Waist and shoulder of the robot arm each need a body that holds the motor and carries the joint's load, 24 a year. Depths run from the output face; x and y from the axis.

- **Gear housing in front:** 54 square, ends at depth 31.5, spigot 42.94 x 1.5, M3 screws at ±22.5, ±22.5, two 4 mm pins 5 proud at (23, 16) and (-23, -16). Its gears need a 43 bore to depth 42.
- **Motor:** 30 across, front face at depth 45, axis 13.2 off centre along the 45 degree diagonal; pilot 10, two M3 screws 20 apart.
- **Angle sensor board:** on the axis at depth 42, two M2 screws 11 apart, on a line that passes 9.5 from the axis on the side away from the motor and square to the diagonal, one lead to the rear.
- **Rear cover:** from depth 123, M3 at ±22.5, ±22.5; a 48 square board comes with it.
- **Cable socket:** slides in from the rear on the -x side, 14 wide, to depth 87.
- **Mounts, waist:** plates on both y faces, M3 at x ±22, depth 52 to 112 every 12, no pins.
- **Mounts, shoulder:** one 6 mm plate on the -y face, held by the two M3 at depth 112 and by two M3 in the gear housing at x ±18, depth 22; 3 mm pins at (17, depth 39) and (-21.5, depth 106).

70 N m peak, outdoors.

Gears in front and motor behind suggest two pockets with a wall between, so I mill a 6061-T6 block from both ends and leave 3 mm standing from depth 42 to 45. That wall holds the motor on one face and the sensor board on the other.

The rear pocket is 50 square, which leaves 2 mm walls. Ahead of the socket's notch, 70 N m of torsion over a closed section 52 square gives 70,000 / (2 × 2,704 × 2) = 6.5 MPa. From depth 87 the notch opens the section, and half the mounting screws lie behind that, so about half the torque still passes. Counted as an open strip 194 long and 2 thick, the section sees 3 × 35,000 / (194 × 2²) = 135 MPa. 6061-T6 yields in shear at about 160, and the thick corners bring the stress down further. The corners have a radius of 15.6. One of them wraps the off-centre motor with 0.67 mm to spare, and all four keep enough metal for the M3 threads at both ends.

The same thick corners take the 24 side threads. At x ±22 there are 8.4 mm of metal, so holes drilled about 6.5 deep stay blind and let no rain in.

The front pins carry the torque past the housing's screws, with 70,000 / (2 × 28) = 1,250 N each. The side pins serve only the shoulder: they keep its case from turning on the plate when the waist drives, with 70,000 / 77.3 = 906 N each.

The joint's own torque leaves through the M3 mounting screws. At the waist that is 70,000 / 54 = 1,296 N a face, or 108 N for each of 12 screws, which friction holds. At the shoulder it tips the case about the edge of its flat, at x 23, and pulls two of the four screws with about 70,000 / (41 + 45) = 814 N each; a stainless M3 of class 70 yields at about 2,260 N. The socket's notch is open to the rear, so the socket goes in with its leads attached and the cover shuts it. The case is anodised.

The part in CadQuery (millimetres):

```python
"""Motor case 54 long."""

import cadquery as cq

PLATE_T, SEAT_T = 3, 6
LARGE_PIN = (4, 10)
SMALL_PIN = (3, 10)
CORNER_R = 4
HOUSING_DEPTH = 31.5
POCKET_DEPTH = 42
MOTOR_DEPTH = 45
GEAR_MODULE = 0.3
PINION_TEETH = 13
SENSOR_HOLES = ((-9.5, -5.5), (-9.5, 5.5))
SENSOR_WAY = -11.5
SENSOR_WAY_D = 5.2
SOCKET_FROM_REAR = 22
TRUNK_NOTCH = (14, 17)  # width, and how far it runs past the socket's middle
SIDE_HOLE_X = 22
SIDE_HOLE_DEPTHS = range(52, 113, 12)
SIDE_THREAD = 4.75
CASE_PINS, SEAT_PINS = [(23, 16), (-23, -16)], [(17, 39), (-21.5, 106)]  # large housing to case: x, y; shoulder case to seat: x, depth

SIDE, LENGTH, WALL = 54, 126, 2
CORNER = 22.5  # the four case screws, from the axis in x and y
ROOM = 43  # round the gears
TEETH = 75
MOTOR_D = 30
MOTOR_PILOT = 10
MOTOR_SCREW = 3
MOTOR_SCREW_Y = 10
CENTRES = GEAR_MODULE * (PINION_TEETH + TEETH) / 2

PITCH = {3: 0.5}
TAP_DRILL = {3: 2.5}
CLEAR = {3: 3.4}
HOLE_OVER = 0.02  # a hole for a spring pin or a peg is so much over its size
LEAD_IN = 0.4
SIDES = (-1, 1)
CASE_PIN_PROUD = 5  # out of the gear housing


def drilled(plane, points, profile):
    """Turned cutters at the points; the profile gives radius and height from the plane."""
    cutter = cq.Workplane("XZ").polyline(profile).close().revolve(360, (0, 0), (0, 1)).val()
    return cq.Workplane(plane).pushPoints(points).eachpoint(lambda loc: cutter.moved(loc), True)


def tapped(plane, points, size, depth):
    """Blind threads, with the tap drill two pitches deeper and its point."""
    d = TAP_DRILL[size]
    end = depth + 2 * PITCH[size]
    return drilled(plane, points, [(0, 0), (size / 2, 0), (size / 2, -depth), (d / 2, -depth), (d / 2, -end), (0, -end - 0.3 * d)])


def pin_seats(plane, points, pin, proud):
    """Blind holes for spring pins that stand so far out of them."""
    d = pin[0] + HOLE_OVER
    depth = pin[1] - proud + 0.3
    return drilled(plane, points, [(0, 0), (d / 2, 0), (d / 2, -depth), (0, -depth - 0.3 * d)])


rear, wall = LENGTH - PLATE_T, MOTOR_DEPTH - POCKET_DEPTH
corners = [(i * CORNER, j * CORNER) for i in SIDES for j in SIDES]
front_plane = cq.Plane((0, 0, -HOUSING_DEPTH), (1, 0, 0), (0, 0, 1))
rear_plane = cq.Plane((0, 0, -rear), (1, 0, 0), (0, 0, -1))
side_planes = [cq.Plane((0, side * SIDE / 2, 0), (-side, 0, 0), (0, side, 0)) for side in SIDES]

pocket = (
    cq.Workplane("XY", origin=(0, 0, -MOTOR_DEPTH))
    .rect(SIDE - 2 * WALL, SIDE - 2 * WALL)
    .extrude(MOTOR_DEPTH - rear)
    .edges("|Z")
    .fillet(MOTOR_D / 2 + 0.6)
)

case = (
    cq.Workplane(front_plane)
    .rect(SIDE, SIDE)
    .extrude(HOUSING_DEPTH - rear)
    .edges("|Z")
    .fillet(CORNER_R)
    .cut(pocket)
    .cut(cq.Workplane(front_plane).circle(ROOM / 2).extrude(HOUSING_DEPTH - POCKET_DEPTH))
    .faces(">Z")
    .edges(cq.selectors.RadiusNthSelector(-1))
    .chamfer(LEAD_IN)
)

motor_holes = (
    cq.Workplane(cq.Plane((0, 0, -POCKET_DEPTH), (1, 1, 0), (0, 0, 1)))
    .pushPoints([(CENTRES, 0)])
    .circle(MOTOR_PILOT / 2)
    .pushPoints([(CENTRES, side * MOTOR_SCREW_Y) for side in SIDES])
    .circle(CLEAR[MOTOR_SCREW] / 2)
    .pushPoints(SENSOR_HOLES)
    .circle(1)
    .pushPoints([(SENSOR_WAY, 0)])
    .circle(SENSOR_WAY_D / 2)
    .extrude(-wall)
)
case = case.cut(motor_holes)

case = case.cut(tapped(front_plane, corners, 3, 6.5))
case = case.cut(tapped(rear_plane, corners, 3, 6))

notch = (
    cq.Workplane("XY", origin=(-SIDE / 2, 0, SOCKET_FROM_REAR - LENGTH + TRUNK_NOTCH[1]))
    .rect(2 * WALL + 2, TRUNK_NOTCH[0])
    .extrude(-LENGTH)
)
case = case.cut(notch)

case = case.cut(pin_seats(front_plane, CASE_PINS, LARGE_PIN, LARGE_PIN[1] - CASE_PIN_PROUD))

side_holes = [(k * SIDE_HOLE_X, -depth) for depth in SIDE_HOLE_DEPTHS for k in SIDES]
for plane in side_planes:
    case = case.cut(tapped(plane, side_holes, 3, SIDE_THREAD))
case = case.cut(pin_seats(side_planes[0], [(x, -depth) for x, depth in SEAT_PINS], SMALL_PIN, SEAT_T))

result = case
```
